- Task: meter the air leaving a cylinder, set by finger over ten turns, and shut it off fully.
- Datum: the top face of the valve seat, which has a 2.5 mm hole, open for at least 4.5 mm down.
- From 4.8 to 11.6 mm above the datum runs a smooth 5 mm bore, where the needle must seal against 10 bar.
- From 12.2 to 16.2 mm sits a fixed guide, threaded M4 x 0.5. The needle must not screw out past it.
- A lock nut on the same thread has its upper face at 18.6 mm, inside a rim 0.7 mm high and 9 mm wide within, which clears the knob. With the needle shut, it must still have one turn to loosen.
- A plastic knob with a 3 mm hole, 3.1 mm deep, goes on top.
- Flow area: about 0.2 mm² at first opening, over 2.5 mm² when open.
- Thrust when shut hard: 400 N. Make 12,000 a year.

Ten turns of 0.5 mm give 5 mm of travel. The tip tapers over 4.5 mm from 2.45 to 1.2 mm, so the gap in the 2.5 mm hole grows from 0.19 to 3.8 mm². A 3.4 mm shoulder above the taper shuts flat on the seat, so the fine tip takes no thrust.

A land of 4.9 mm slides in the 5 mm bore. Its groove has a 3.4 mm root for an O-ring of 1 mm cord, squeezed by 20%. The land's top is 7.2 mm above the shoulder, so it meets the guide at 12.2 mm after exactly 5 mm and the needle cannot come out.

A 3.3 mm relief above the land lets the threading tool run out. The thread ends 19.1 mm up, 0.5 mm above the lock nut's face when shut: the one turn asked for. The end is a 3.1 mm knurl, 3 mm long, that presses into the knob; the program draws it plain, at the size over its crests.

It is turned from C360 brass bar and nickel plated.

CAD program (OpenSCAD, mm):

```openscad
// Needle.

$fn = 96;

PLASTIC_PRESS = 0.1;
EDGE = 0.3;  // lead-in and edge break
HEX_TO = 18.5;
STEM_IN = 6.2;  // the stem that carries the seat reaches this far below the cylinder's face; HEX_TO, KNOB_AT, SEAT_AT and NEEDLE_AT count up from that face
LIP_T = 0.5;
PLUG_D = 7;
GUIDE_PLUG = 3;
SEAT_L = 9;
NEEDLE_D = 4;
NEEDLE_TRAVEL = 5;
NEEDLE_OPEN = NEEDLE_TRAVEL / 2;
TIP_L = 4.5;
TIP_D = 1.2;
TIP_ROOT = 2.45;
SHANK_D = 3.4;
LAND_D = 4.9;
LAND_L = 2.9;
NEEDLE_ROOT = 3.4;
NEEDLE_GROOVE_W = 1.3;
NEEDLE_RELIEF_D = 3.3;
NEEDLE_RELIEF = 1.2;
KNURL_D = 3;
KNURL_L = 3;
KNOB_AT = 24.9;
SEAT_AT = LIP_T - STEM_IN;
NEEDLE_AT = SEAT_AT + SEAT_L + NEEDLE_OPEN;  // the needle's origin is the shoulder that shuts on the seat
LAND_TO = HEX_TO - GUIDE_PLUG - (NEEDLE_TRAVEL - NEEDLE_OPEN) - NEEDLE_AT;

// A half section through [diameter, height] points, to revolve.
module half_section(points) {
    polygon([for (p = points) [p[0] / 2, p[1]]]);
}

// The section of a ring or a groove.
module band(d0, d1, z0, z1) {
    half_section([[d0, z0], [d1, z0], [d1, z1], [d0, z1]]);
}

NEEDLE_TOP = KNOB_AT - NEEDLE_AT;  // the shoulder under the knob
NEEDLE_GROOVE_AT = LAND_TO - LAND_L / 2;
NEEDLE_TIP = [
    [TIP_D, -TIP_L],
    [TIP_ROOT, 0],
    [SHANK_D, 0],
    [SHANK_D, LAND_TO - LAND_L],
    [LAND_D - EDGE, LAND_TO - LAND_L],
    [LAND_D, LAND_TO - LAND_L + EDGE],
    [LAND_D, LAND_TO]
];
NEEDLE_END = [
    [NEEDLE_D, LAND_TO],
    [NEEDLE_D, NEEDLE_TOP - EDGE],
    [NEEDLE_D - 2 * EDGE, NEEDLE_TOP],
    [KNURL_D + PLASTIC_PRESS, NEEDLE_TOP],
    [KNURL_D + PLASTIC_PRESS, NEEDLE_TOP + KNURL_L - EDGE],
    [KNURL_D + PLASTIC_PRESS - 2 * EDGE, NEEDLE_TOP + KNURL_L]
];

module needle() {
    rotate_extrude()
        difference() {
            half_section(concat([[0, -TIP_L]], NEEDLE_TIP, NEEDLE_END, [[0, NEEDLE_TOP + KNURL_L]]));
            band(NEEDLE_ROOT, PLUG_D, NEEDLE_GROOVE_AT - NEEDLE_GROOVE_W / 2, NEEDLE_GROOVE_AT + NEEDLE_GROOVE_W / 2);
            band(NEEDLE_RELIEF_D, PLUG_D, LAND_TO, LAND_TO + NEEDLE_RELIEF);
        }
}

needle();
```
